- Four of these stand between the rail carriages and the saddle plates of a sliding injection unit of about 1.8 t.
- Load: 4.4 kN each in normal work. When the unit is swung sideways for service, one leg may take 15 kN.
- Datum: top of the foot plate on the carriage, 110 mm along the rail by 76 mm across.
- Four M8 cap screws hold the foot plate, 50 x 50 mm apart about its centre. Their 13 mm heads stand on its top and must stay reachable.
- Above: the underside of a saddle plate, 170 mm over the datum and at least 160 mm long along the rail.
- At the two rear legs, the head of an M16 clamp screw for the swivel, 24 mm across and 16 mm high, bears on that underside. The near leg has it beside it in normal work, the far leg when the unit is fully swung. Its centre is then 25 mm from the foot plate's centre toward the middle of the machine, and 25 mm from it along the rail, away from the nozzle.
- Permanently joined at both ends.
- Quantity: 600 a year.

The screw heads decide the thickness. Between the two rows, 37 mm is free across the rail. A 20 mm plate in the middle leaves 8.5 mm on each side for the weld and the key.

I cut the leg from 20 mm S235 by laser, as one flat profile 170 mm high. It needs no bending or machining, and it welds to both plates.

Along the rail it is 90 mm wide at the foot, inside the 110 mm plate. Near the top it flares to 150 mm, which lengthens the weld under the saddle and stiffens the corner when the unit starts and stops. A 40 mm radius leads into the flare, so there is no sharp notch.

At the two rear legs, the clamp screw's head leaves only 25 - 12 - 10 = 3 mm beside the leg's inner face. A fillet weld there would keep the head off its seat. So I interrupt the top weld on that face with a 40 mm gap, centred 25 mm from the leg's middle, away from the nozzle. It clears the 24 mm head by 8 mm at each end and leaves 110 mm of weld on that face. The outer face is welded over its full 150 mm.

At 15 kN, the narrow part sees 15,000 / (90 × 20) = 8 MPa. Strength isn't the issue; the leg is sized for its welds and for stiffness.

The model, in CadQuery:

```python
"""Slide leg."""

import cadquery as cq

GUIDES = {15: (15, 15, 34, 60, 24, 26, 26, 4, 4), 20: (20, 18, 44, 74, 30, 32, 36, 5, 5), 25: (23, 22, 48, 84, 40, 35, 35, 6, 6),
          35: (34, 29, 70, 112, 55, 50, 50, 8, 8), 45: (45, 38, 86, 140, 60, 60, 60, 10, 12)}
DECK_Z = 860
BED = 70
LEG_Z = DECK_Z + BED + GUIDES[35][4]
SLIDE_Z = 1175

high = SLIDE_Z - LEG_Z - 20
# At the two rear legs, the top weld on the inner face is left out from x = 5 to 45, for the clamp screw's head
result = (
    cq.Workplane("XZ")
    .polyline([(-45, 0), (45, 0), (45, high - 60), (75, high - 15), (75, high), (-75, high), (-75, high - 15), (-45, high - 60)])
    .close()
    .extrude(10, both=True)
    .edges("|Y")
    .filter(lambda e: abs(e.Center().z - (high - 60)) < 0.01)
    .fillet(40)
)
```
